Front half of a toy robot's trunk. Datum: floor under the axle; x forward, y left, z up.

- Rear half: meets at x −7; 2.3 × 8 screws from behind, heads at x −10.2, at y,z (±15,58.4) and (±10,10.8).
- Gearbox: front at x 15.2, side plates y ±13.55 to ±14.9. Its 8 mm journals leave along y at x 0, z 24. Wheels, radius 24, start at y ±33.6.
- Arms: 5 mm pegs along y at x −7, z 58.6; socket faces y ±26.3, ring seats ±22.8, thrust faces ±19.9.
- Head: lower wall z 65.05 to 66.65, ahead of x 9; side rails, about 34 apart, top out at z 67.7 at x 9 and 67.9 at x −7.
- Badge stem 9.2 at (9.2,52.2); belly-plate pegs 2.4 at (±9,27.3).
- Six 1 mm leads rise through the front half of the neck.
- Lifting by the head: 90 N. It must catch the toy when it rocks forward.
- 100,000 a year.

The arms' axis lies in the seam, so each shoulder is half a bore here and half in the rear piece, and closing the two traps the pegs. I mould it in ABS with a 1.4 mm general wall, drawn forward, so posts, ribs and notches all run along x.

The neck carries a flange 2.4 mm proud each side, which the head's rails reach under. Draft opens the gap toward the front, so a lift bears first beside the seam. Three small lips in front take the head's lower wall between them.

Four posts with 1.8 mm pilots take 6 mm of each screw, about 4.2 mm of it full thread and the rest its point, and spigots on them centre the rear half. The pilots' core pins run on past the screws, 19 to 21 mm in all, and stop 2 mm from the outside, measured square to its curve. Pilots that ended at x −0.2, just past the screws, would leave the posts solid for 12 to 14 mm, about 5 mm thick behind a 1.4 mm wall, and sink marks on the front. The ring round each pin is still 1.9 mm thick at its foot, so a faint mark may remain. The pins' ends follow the skin's slope, so they must be keyed against turning. Pins this slender can bend under the melt, but they bend least near their roots, where the screws bite. Two ribs reach back to the gearbox's front. Open-backed notches let the journals slide in from the seam.

A fin beside each wheel ends 17.5 mm ahead of the axle, a little over 2 mm above the datum, and touches down when the toy rocks. Three forks in the neck grip the leads, two in each. Draft opens their slots from 0.8 mm at the wall to 0.9 mm at the tips, so a 1 mm lead is pinched all the way; slots of 1.0 mm would open to 1.1 mm and leave it loose.

The model, in CadQuery:

```python
"""Front body."""

import cadquery as cq
from math import copysign, cos, pi, radians, sin, tan

WALL, RIB, GAP, RELIEF = 1.6, 1.2, 0.15, 0.4
DRAFT = 1
BORE_DRAFT = 0.6
BOSS = 4.8
PILOT = 1.8
PEG_D = 2.4
SIDES = (1, -1)  # left, right
SPLIT = -7  # x of the body's seam and the shoulders
SEAM = 9
SPIGOT = 3.6
SPIGOT_LENGTH = 1.2
BODY_ROWS = [(3.6, -4, -10, 3.5, 2), (4.1, 1.5, -17.5, 12, 2.1), (5.3, 7.3, -26.5, 21, 2.25), (7.8, 13.2, -35.5, 27.3, 2.35), (12.4, 18.6, -42, 30.2, 2.4), (20, 22.3, -45.3, 31.2, 2.4), (28, 23.2, -45.3, 31.4, 2.45),
             (36, 22.6, -43, 31.1, 2.5), (44, 20.7, -39.2, 30.1, 2.6), (50, 18.5, -35.8, 28.2, 2.65), (55, 16.3, -33.2, 25.9, 2.7), (60, 14.7, -31.6, 24.8, 2.8), (67, 14.3, -31.4, 24.9, 2.8)]  # z, front, back, half width, fullness
PAD_FACE, PAD_ROOT = (32.3, -6, 27.5, 18.5, 18), (18, -8, 28, 26.5, 21)  # y, centre x and z, radii
DECK_Z, NECK_HALF, NECK_REAR, NECK_GROOVE, NECK_FLANGE = 64.6, 16.6, -17, 68, 2.4
NECK_WALLS, NECK_FORK_Z = {1: SEAM - GAP - WALL, -1: NECK_REAR + WALL}, 67  # x inside the neck, in front and behind
NECK_LIPS = [(5, DECK_Z, 0.9), (-5, DECK_Z, 0.9), (0, 67.4, 1.5)]  # y, z and thickness
BODY_SCREWS = [(s * y, z) for y, z in ((15, 58.4), (10, 10.8)) for s in SIDES]
PILOT_END = 2  # what the pilots' core pins leave to the outside
BODY_WALL = 1.4
FIN_Y, FIN_THICK, FIN_FOOT, FIN_TIP, FIN_TOP = 29.5, 2, 2.2, 17.5, (11.5, 24)
SHOULDER_Y, SHOULDER_Z, SHOULDER_D, SHOULDER_DEPTH = 26.3, 58.6, 10.4, 3.5
BADGE = (9.2, 52.2)
BADGE_STEM = 9.2
BADGE_RING = (6.5, 7.7, 8.4)
DIMPLES = [(-16.3, 3), (-11, 4.3), (-4.3, 6)]  # y, diameter
BELLY_Z = 27.3
BELLY_PEGS, PEG_X = 9, 19
DOOR_FLOOR = -29
FORK_TOOTH, FORK_SLOT, FORK_DEPTH = 1.1, 0.8, 2.8  # forks that grip the 1 mm leads
FRONT_FORKS = (-9, 6, 11)
ARM_NECK = 5
RING_SQUEEZED = 1.25
THRUST_Y, THRUST_RIB, THRUST_FOOT = SHOULDER_Y - SHOULDER_DEPTH - RING_SQUEEZED - WALL, 1.5, 54
WHEEL_R = 24
CASE_IN, CASE_OUT, CASE_HALF = 13.55, 14.9, 15.2
JOURNAL_D = 8


def loop(points, knots):
    """A smooth closed curve that starts on the robot's middle plane."""
    tangent = (points[1] - points[-1]) * (0.5 / knots[1])
    return cq.Wire.assembleEdges([cq.Edge.makeSpline(points + points[:1], [tangent, tangent], parameters=knots, scale=False)])


def skin(rings, wall, axis, knots):
    """A smooth solid through rings of points, each point moved inward by wall."""
    last, count, wires = len(rings) - 1, len(rings[0]), []
    for i, ring in enumerate(rings):
        moved = []
        for j, p in enumerate(ring):
            along = sum(((rings[k + 1][j] - rings[k][j]).normalized() for k in (i - 1, i) if 0 <= k < last), cq.Vector())
            around = (ring[(j + 1) % count] - p).normalized() + (p - ring[j - 1]).normalized()
            moved.append(p - around.cross(along).normalized() * wall)
        if i in (0, last):
            level = sum(p.dot(axis) for p in moved) / count
            moved = [p + axis * (level - p.dot(axis)) for p in moved]
        wires.append(loop(moved, knots))
    return cq.Solid.makeLoft(wires)


def pear(wall=0):
    """The body, from its underside up past the deck."""
    rings, turns = [], [k * pi / 8 + pi / 2 for k in range(16)]
    for z, front, back, half, fullness in BODY_ROWS:
        full = [(copysign(abs(cos(a)) ** (2 / fullness), cos(a)), copysign(abs(sin(a)) ** (2 / fullness), sin(a))) for a in turns]
        rings.append([cq.Vector(SPLIT + u * (front - SPLIT if u > 0 else SPLIT - back), v * half, z) for u, v in full[4:] + full[:4]])
    return skin(rings, wall, cq.Vector(0, 0, 1), list(range(17)))


def cone(d, start, end, draft=BORE_DRAFT):
    """A round post or core pin, d across at start, that narrows toward end."""
    start = cq.Vector(*start)
    way = cq.Vector(*end) - start
    if draft:
        return cq.Solid.makeCone(d / 2, d / 2 - way.Length * tan(radians(draft)), way.Length, start, way)
    return cq.Solid.makeCylinder(d / 2, way.Length, start, way)


def cones(d, spots, x0, x1, draft=BORE_DRAFT):
    """Posts or core pins along x, at spots (y, z)."""
    return cq.Workplane().add([cone(d, (x0, *spot), (x1, *spot), draft) for spot in spots])


def wedge(y, z, width, height, x0, x1, draft=DRAFT):
    """A rectangle in y and z that stands at x0 and narrows toward x1."""
    shrink = 2 * abs(x1 - x0) * tan(radians(draft))
    return (
        cq.Workplane("YZ", origin=(x0, y, z))
        .rect(width, height)
        .workplane(offset=x1 - x0)
        .rect(width - shrink, height - shrink)
        .loft()
        .val()
    )


def wheel_pad(side, way, wall=0):
    """The round flat behind a wheel, tilted by the draft of the shell that lies that way from the seam."""
    wires = []
    for (y, x, z, rx, rz), inward in ((PAD_ROOT, 0), (PAD_FACE, wall)):
        shrink = wall * (0.6 if inward else 1.15)
        plane = cq.Plane((x, side * (y - inward), z), (1, 0, 0), (0, side, 0))
        wires.append(cq.Workplane(plane).ellipse(rx - shrink, rz - shrink, rotation_angle=180 * (way > 0)).val())
    hinge = side * PAD_FACE[0]
    return cq.Solid.makeLoft(wires).rotate(cq.Vector(SPLIT, hinge, 0), cq.Vector(SPLIT, hinge, 1), -side * way * 0.7)


def shoulder_bores():
    return cq.Workplane().add([cone(ARM_NECK + 0.2, (SPLIT, s * (SHOULDER_Y - SHOULDER_DEPTH - 1), SHOULDER_Z), (SPLIT, s * (SHOULDER_Y + 2), SHOULDER_Z), 0) for s in SIDES])


def neck_way(way):
    """The opening for the leads in the neck, on one side of the seam."""
    return wedge(0, NECK_GROOVE, 2 * (NECK_HALF - WALL), 14, SPLIT - way, NECK_WALLS[way], BORE_DRAFT)


def half_space(way):
    return cq.Solid.makeBox(100, 200, 200, cq.Vector(SPLIT - 100 * (way < 0), -100, -50))


def body_outside(way):
    """Half the body as a solid, with its wheel pads, shoulders and neck; way is 1 in front of the seam and -1 behind it."""
    end = SEAM - GAP if way > 0 else NECK_REAR
    body = cq.Workplane(obj=pear()).intersect(wedge(0, DECK_Z / 2 - 5, 90, DECK_Z + 10, SPLIT, SPLIT + 50 * way, BORE_DRAFT))
    for s in SIDES:
        body = body.union(wheel_pad(s, way))
        body = body.union(cone(SHOULDER_D, (SPLIT, s * SHOULDER_Y, SHOULDER_Z), (SPLIT, s * 21, SHOULDER_Z), -8))
    body = body.union(wedge(0, NECK_GROOVE - 2, 2 * NECK_HALF, 6, SPLIT, end, BORE_DRAFT))  # the neck
    body = body.union(wedge(0, NECK_GROOVE + 0.85, 2 * (NECK_HALF + NECK_FLANGE), 1.9, SPLIT, end, BORE_DRAFT))  # its flange
    return body.intersect(half_space(way))


def body_room(way):
    room = cq.Workplane(obj=pear(BODY_WALL)).intersect(wedge(0, DECK_Z / 2 - 5, 90, DECK_Z + 10 - 2 * WALL, SPLIT - way, SPLIT + 50 * way, BORE_DRAFT))
    for s in SIDES:
        room = room.union(wheel_pad(s, way, WALL))
    return room


def shoulder_pads(way):
    """Inside each shoulder, a flat face for the friction ring, and a rib that takes the arm's thrust and leans on the screw post"""
    end, tie = (15, 1) if way > 0 else (DOOR_FLOOR, 4)
    pads = [wedge(s * (SHOULDER_Y - SHOULDER_DEPTH + 3), SHOULDER_Z + 1, 6, 12, SPLIT - way, SPLIT + 22 * way, -BORE_DRAFT) for s in SIDES]
    ribs = [wedge(s * (THRUST_Y - THRUST_RIB / 2 - 0.04), THRUST_FOOT + 6, THRUST_RIB, 12, SPLIT - way, end, -BORE_DRAFT) for s in SIDES]
    webs = [wedge(y + copysign(3, y), z, 2.4, tie, SPLIT - way, end, -BORE_DRAFT) for y, z in BODY_SCREWS[:2]]
    return cq.Workplane().add(pads + ribs + webs)


def fork(y, z, root, way):
    """Two teeth that stand on a wall at x = root, and grip upright leads between them"""
    return cq.Workplane().add([wedge(y + s * (FORK_SLOT + FORK_TOOTH) / 2, z, FORK_TOOTH, 3, root - way * 0.3, root + way * FORK_DEPTH) for s in SIDES])


def axle_notches():
    r = JOURNAL_D / 2 + 0.1
    notches = cq.Workplane()
    for s in SIDES:
        notches.add(
            cq.Workplane("XZ", origin=(0, s * PAD_FACE[0], WHEEL_R))
            .moveTo(SPLIT - 2, -r)
            .lineTo(0, -r)
            .threePointArc((r, 0), (0, r))
            .lineTo(SPLIT - 2, r)
            .close()
            .extrude(3, both=True)
        )
    return notches


pegs = [(s * BELLY_PEGS, BELLY_Z) for s in SIDES]
room = body_room(1).cut(shoulder_pads(1))
room = room.cut(cones(BOSS, BODY_SCREWS, SPLIT - 2, 25, -BORE_DRAFT))  # screw posts
for y, z in BODY_SCREWS:  # each tied to the deck or the floor
    room = room.cut(wedge(y + copysign(1.2, y) * (z > WHEEL_R), z + copysign(4.5, z - WHEEL_R), 1, 8, SPLIT - 2, 25, -BORE_DRAFT))
room = room.cut(cones(BADGE_STEM + 2, [BADGE], 12.4, 25, -DRAFT)).cut(cones(5.6, pegs, PEG_X, 25, -DRAFT))
for s in SIDES:  # ribs that bear on the gearbox
    room = room.cut(wedge(s * (CASE_IN + CASE_OUT) / 2, WHEEL_R + 4, RIB, 24, CASE_HALF, 25, -BORE_DRAFT))

shell = body_outside(1)
for y, z, thickness in NECK_LIPS:  # lips that take the head's frame between them
    shell = shell.union(wedge(y, z, 6, thickness, SEAM - 1, SEAM + 2.5, 2))

side_view = (
    cq.Workplane("XZ")
    .polyline([(SPLIT - 1, FIN_FOOT - 0.5), (FIN_TIP + 0.4, FIN_FOOT), FIN_TOP, (SPLIT - 1, FIN_TOP[1] + 1)])
    .close()
    .extrude(40, both=True)
    .edges(">X")
    .fillet(1.2)
)
for s in SIDES:  # a fin that catches the robot when it rocks forward
    fin = wedge(s * FIN_Y, (FIN_FOOT + FIN_TOP[1]) / 2, FIN_THICK + 0.5, FIN_TOP[1] - FIN_FOOT, SPLIT, FIN_TIP + 1, BORE_DRAFT)
    shell = shell.union(cq.Workplane(obj=fin).intersect(side_view))

relief = (
    cq.Workplane("YZ", origin=(5, 0, 0))
    .pushPoints([BADGE])
    .circle(BADGE_RING[2])
    .circle(BADGE_RING[1])
    .extrude(20)
    .moveTo(*BADGE)
    .circle(BADGE_RING[0])
    .extrude(20)
)
for y, d in DIMPLES:
    relief = relief.moveTo(y, BADGE[1]).circle(d / 2).extrude(20)
shell = shell.cut(relief.cut(pear(RELIEF)))

shell = shell.cut(room)
shell = shell.cut(neck_way(1)).cut(shoulder_bores()).cut(axle_notches())
for y in FRONT_FORKS:
    shell = shell.union(fork(y, NECK_FORK_Z, NECK_WALLS[1], -1))
shell = shell.cut(cones(BADGE_STEM + 0.06, [BADGE], 25, 10)).cut(cones(PEG_D + 0.2, pegs, PEG_X - 1, 26, 0))
shell = shell.union(cones(SPIGOT, BODY_SCREWS, SPLIT, SPLIT - SPIGOT_LENGTH, 3))

# the pilots run on past the screws, so that the posts don't sink the front
pilot_room = pear(PILOT_END)
for pin in cones(PILOT, BODY_SCREWS, SPLIT - SPIGOT_LENGTH, 25).vals():
    shell = shell.cut(cq.Workplane(obj=pin).intersect(pilot_room))

result = shell
```
